A camera and four lamps look out through the nose of an underwater drone. Design the clear cover that keeps 10 bar of water off them. It seals on the flat front face of a metal hull, which is our datum; depths count forward.

The hull has six M3 threads at x ±57, z 0 and ±20, each 7.5 mm deep. The outer shell leaves an opening of 90 x 58 at 33 mm, corners 10, which widens backward by 12° at each side and 1° above and below. Its skin there is a barrel of radius 40.5 about a line 5.5 mm behind the datum, bowed in plan at radius 470. The cover should continue that skin. Behind the shell there is room for 126 x 72 at the foot.

Inside, a 14 mm lens reaches 28.5 mm, and a mask of 85 x 45 reaches 16.1 mm. The mask's middle box of 41 x 43 and its four 17 mm lamp cups, at x ±34 and z ±10.3, reach 22 mm. Sun, scratches, salt. 5,000 a year.

Polycarbonate is clear and tough, and moulding in polished tools gives the double curve without machining. Bare, it scratches easily and yellows in the sun, so I choose a UV-stabilised grade and a siloxane hard coat, about 0.01 mm thick, on its front. The coat is put on and cured after moulding, with the flange masked, so that groove and pads stay bare. It is too thin to matter to the fit in the shell. The front follows the nose's barrel about 0.5 mm under the skin, which also helps the strength. A flat pane of 49 mm short side and 4.4 mm thickness would bear about 0.47 x 49²/4.4² = 58 MPa, close to yield. The arch carries part of the load as 1 x 40/4.4 = 9 MPa of compression. I estimate 35 MPa in all, to be tested. The inner corner is rounded by 2.2 mm, and the lens keeps about 1 mm of clearance at its rim.

The 125 x 68 mm flange is 5.4 mm thick. Its groove, 1.95 mm deep, takes a soft 2.62 mm cord, which follows the long sides where there are no screws.

Polycarbonate creeps and cracks under screw heads. So each hole takes a steel sleeve 6 mm long, with a pad moulded round it to the same height, and the screws clamp metal.

The model, in CadQuery:

```python
"""Window. A clear cap whose front lies in the nose's skin; its origin is the middle of its flange, which faces aft."""

import math
import cadquery as cq

NOSE, NOSE_R, BOW_R = 360, 40.5, 470  # tip, barrel radius, bow in plan
TUNNEL_Y = 189
WINDOW_SIZE, WINDOW_CORNER_R, WINDOW_FLARE = (90, 58), 10, (12, 1)
PLAY = 0.2  # between mouldings
HULL_FORE = 136
WINDOW_SCREW_X = 57
WINDOW_SCREW_ZS = (-20, 0, 20)
WINDOW_WALL, WINDOW_SUNK, WINDOW_FLANGE = 4.4, 0.3, (125, 68, 5.4)  # wall and flange
WINDOW_SLEEVE, WINDOW_PAD_D = (4.5, 3.2, 6), 8  # outside, bore and length; the sleeves take the screws' force past the plastic
WINDOW_GROOVE = (3.3, 1.95)
WINDOW_SEAL_INSET = 1.75


def tan(angle):
    return math.tan(math.radians(angle))


def both_sides(places):
    return [(side * x, *rest) for x, *rest in places for side in (-1, 1)]


NOSE_CENTRE = NOSE - NOSE_R
FRONT_Y = TUNNEL_Y + HULL_FORE
WINDOW_SCREWS = both_sides([(WINDOW_SCREW_X, z) for z in WINDOW_SCREW_ZS])


def rounded_rect(width, height, radius):
    return cq.Sketch().rect(width, height).vertices().fillet(radius)


def window_section(inset, depth):
    """The window's outline this far behind the nose's tip."""
    width, height = (size - 2 * inset + 2 * (depth - 2) * tan(flare) for size, flare in zip(WINDOW_SIZE, WINDOW_FLARE))
    return width, height, WINDOW_CORNER_R - inset


def facing_forward(y):
    """A workplane across the hull at this y that looks forward; on it x is x, and y is -z."""
    return cq.Workplane(cq.Plane(origin=(0, y, 0), xDir=(1, 0, 0), normal=(0, 1, 0)))


def window_prism(inset, back):
    """The flared prism of the window, from this y out through the nose."""
    front = NOSE + 2
    return (
        facing_forward(back)
        .placeSketch(
            rounded_rect(*window_section(inset, NOSE - back)),
            rounded_rect(*window_section(inset, NOSE - front)).moved(cq.Location(cq.Vector(0, 0, front - back))),
        )
        .loft(ruled=True)
    )


def nose_form(inset):
    """The whole barrel of the nose, this far under the skin."""
    radius = NOSE_R - inset
    bow_y = NOSE - BOW_R
    return (
        cq.Workplane("YZ")
        .moveTo(NOSE_CENTRE - 80, -radius)
        .lineTo(NOSE_CENTRE, -radius)
        .threePointArc((NOSE_CENTRE + radius, 0), (NOSE_CENTRE, radius))
        .lineTo(NOSE_CENTRE - 80, radius)
        .close()
        .revolve(20, (bow_y, 0), (bow_y, 1))
        .rotate((0, bow_y, 0), (0, bow_y, 1), -10)
    )


def window_room():
    """The window's hollow, rounded by half the wall where the pane meets its sides."""
    return (
        window_prism(PLAY + WINDOW_WALL, FRONT_Y - 1)
        .intersect(nose_form(WINDOW_SUNK + 0.2 + WINDOW_WALL))
        .faces(">Y")
        .edges()
        .fillet(WINDOW_WALL / 2)
    )


back = (0, -FRONT_Y, 0)
width, depth = WINDOW_GROOVE

window = window_prism(PLAY, FRONT_Y).intersect(nose_form(WINDOW_SUNK + 0.2)).translate(back)
flange = facing_forward(0).placeSketch(rounded_rect(*WINDOW_FLANGE[:2], 4)).extrude(WINDOW_FLANGE[2], taper=1)
window = window.union(flange).cut(window_room().translate(back))

groove_outside = rounded_rect(*window_section(WINDOW_SEAL_INSET - width / 2, NOSE - FRONT_Y))
groove_inside = rounded_rect(*window_section(WINDOW_SEAL_INSET + width / 2, NOSE - FRONT_Y))
groove = (
    facing_forward(0)
    .placeSketch(groove_outside)
    .extrude(depth)
    .cut(facing_forward(0).placeSketch(groove_inside).extrude(depth))
)
window = window.cut(groove)

# A pad round each sleeve, as high as the sleeve is long
outside, _, length = WINDOW_SLEEVE
pad = cq.Solid.makeCone(WINDOW_PAD_D / 2 + 0.3, WINDOW_PAD_D / 2, 1)
hole = cq.Solid.makeCone(outside / 2 + 0.08, outside / 2 + 0.15, length)
pads = facing_forward(length - 1).pushPoints(WINDOW_SCREWS).eachpoint(lambda loc: pad.moved(loc), True)
holes = facing_forward(0).pushPoints(WINDOW_SCREWS).eachpoint(lambda loc: hole.moved(loc), True)
window = window.union(pads).cut(holes)

# The front's hard coat, about 0.01 thick, isn't drawn
result = window
```
